In a wafer pre-aligner (400 a year), this upright must keep a camera of 0.3 kg level under a slit in the top plate, 219 mm above the base plate, in a space 17.5 mm deep. From the middle of its outer face at the foot, the base's M4 screws come up 6.5 mm inward, ±15 across; at the top are two 5 mm dowels for the plate, 12 long with 4 standing out, at 5 inward, ±17, a lamp post's M4 screws at 11.5, ±11, and its cable at 10, 0. The camera's bracket, 14 mm thick and 45 wide, meets the inner face at height 71 with M4 threads at ±14; the same face takes M3 screws at -15 across, heights 150 and 184, and M4 at (9.5, 135), (9.5, 185) and (12, 117), while covers lie flat on the outer face, with M3 screws at ±11, heights 25, 111 and 197.

Camera and slit both take their position from this one piece, so I mill it from a solid bar of 6061, 16 x 45 x 219 mm, and anodise it.

The lamp post's screws set the thickness. They stand 11.5 mm in, and 16 mm leaves 2.5 mm of metal behind the thread. At 13 mm they would break out of the inner face.

The bracket sits in a groove 1.5 mm deep and 14.1 wide. Its 0.1 mm of play over a width of 45 lets the camera tip sideways by no more than 0.13 degrees, whatever the screws do. Their heads are sunk 4.5 mm into the outer face, because a cover lies flat on it.

The dowel holes are reamed 8 mm deep, which leaves 4 mm of each dowel standing out for the top plate.

The lamp's cable comes down inside the post. A notch 8 mm wide, 11 deep and 25 high leads it out of the inner face, between the post's two screws.

The part in CadQuery (millimetres):

```python
"""Right upright."""

import cadquery as cq

PITCH = {2.5: 0.45, 3: 0.5, 4: 0.7, 5: 0.8}
CLEAR = {2.5: 2.9, 3: 3.4, 4: 4.5}
TAP_DEPTH, DEEP_TAP = {2.5: 6.5, 3: 8, 4: 10, 5: 6}, {3: 10, 4: 14}  # blind threads
LEAD_IN = 0.5
REAMER_STOCK = 0.2
BASE_Z = 21  # the connectors hang this far below the mounting face, through the tool's deck
BASE_T = 6
BODY_L = 254
BODY_H = 233
TOP_T = 8  # with the rebate inside the covers
FLOOR_Z = BASE_Z + BASE_T
TOP_Z = BASE_Z + BODY_H
CEILING_Z = TOP_Z - TOP_T
COVER_T = 1.5
COVER_SETBACK = 0.5
INSIDE_X = BODY_L / 2 - COVER_SETBACK - COVER_T
COVER_SCREW_Y, COVER_SCREW_ZS = 11, (25, 111, 197)  # above the base plate
UPRIGHT_W = 45
RIGHT_T = 16
UPRIGHT_H = CEILING_Z - FLOOR_Z
FRAME_SCREW_X, FRAME_SCREW_Y = 118.5, 15
DOWEL_D, DOWEL_L, DOWEL_OUT, DOWEL_X, DOWEL_PITCH = 5, 12, 4, 120, 34  # two dowels set the camera's upright under the slit
WIRE_NOTCH_W, WIRE_NOTCH_L, WIRE_NOTCH_H = 8, 11, 25
FOOT_SCREW_X, FOOT_SCREW_Y = 113.5, 11
BRACKET_Z, BRACKET_T, BRACKET_LET_IN, BRACKET_SCREW_Y = BASE_Z + 70, 14, 1.5, 14
BRACKET_GROOVE_Z, BRACKET_GROOVE_W, BRACKET_COUNTERBORE = BRACKET_Z + BRACKET_T / 2 - FLOOR_Z, BRACKET_T + 0.1, (8, 4.5)
CARRIER_TAB_SCREWS = [(-15, 150), (-15, 184)]  # y, height above the base plate
SMALL_CLIP = 3
CLIP_LEG = 8
LAMP_CLIP_ZS, CAMERA_CLIP_AT = (FLOOR_Z + 135, FLOOR_Z + 185), (12, FLOOR_Z + 117)
UPRIGHT_CLIP_SCREWS = [*[(CLIP_LEG + SMALL_CLIP / 2, z) for z in LAMP_CLIP_ZS], CAMERA_CLIP_AT]  # y, z


def bore(part, face, points, d, depth):
    return part.copyWorkplane(face).pushPoints(points).hole(d, depth)


def tap(part, face, points, d, depth=None):
    """A blind thread, drilled three pitches deeper."""
    depth = depth or TAP_DEPTH[d]
    part = bore(part, face, points, d, depth)
    return bore(part, face, points, d - PITCH[d], depth + 3 * PITCH[d])


def ream(part, face, points, d, depth):
    """A blind H7 hole; its drill goes deeper than the reamer."""
    part = bore(part, face, points, d, depth)
    return bore(part, face, points, d - REAMER_STOCK, depth + 2 * LEAD_IN)


# the faces look out of the bar
bottom = cq.Workplane("YX")  # y, x
top = cq.Workplane("XY", origin=(0, 0, UPRIGHT_H))  # x, y
outer = cq.Workplane("YZ")  # y, z
inner = cq.Workplane("ZY", origin=(-RIGHT_T, 0, 0))  # z, y

upright = cq.Workplane("XY").box(RIGHT_T, UPRIGHT_W, UPRIGHT_H, centered=(True, True, False)).translate((-RIGHT_T / 2, 0, 0))
upright = tap(upright, bottom, [(s * FRAME_SCREW_Y, FRAME_SCREW_X - INSIDE_X) for s in (-1, 1)], 4, DEEP_TAP[4])
upright = tap(upright, outer, [(s * COVER_SCREW_Y, z) for s in (-1, 1) for z in COVER_SCREW_ZS], 3)

upright = tap(upright, top, [(FOOT_SCREW_X - INSIDE_X, s * FOOT_SCREW_Y) for s in (-1, 1)], 4)
upright = ream(upright, top, [(DOWEL_X - INSIDE_X, s * DOWEL_PITCH / 2) for s in (-1, 1)], DOWEL_D, DOWEL_L - DOWEL_OUT)

# the lamp cable's way out of the post
wire_notch = (
    cq.Workplane("YZ", origin=(-RIGHT_T, 0, UPRIGHT_H))
    .slot2D(2 * WIRE_NOTCH_H, WIRE_NOTCH_W, 90)
    .extrude(WIRE_NOTCH_L)
)
# keeps the camera bracket level
bracket_groove = cq.Workplane("XY", origin=(-RIGHT_T, 0, BRACKET_GROOVE_Z)).box(2 * BRACKET_LET_IN, UPRIGHT_W, BRACKET_GROOVE_W)
upright = upright.cut(wire_notch).cut(bracket_groove)

upright = (
    upright.copyWorkplane(outer)
    .pushPoints([(s * BRACKET_SCREW_Y, BRACKET_GROOVE_Z) for s in (-1, 1)])
    .cboreHole(CLEAR[4], *BRACKET_COUNTERBORE, depth=RIGHT_T)
)
upright = tap(upright, inner, [(z, y) for y, z in CARRIER_TAB_SCREWS], 3)
upright = tap(upright, inner, [(z - FLOOR_Z, y) for y, z in UPRIGHT_CLIP_SCREWS], 4)

result = upright
```
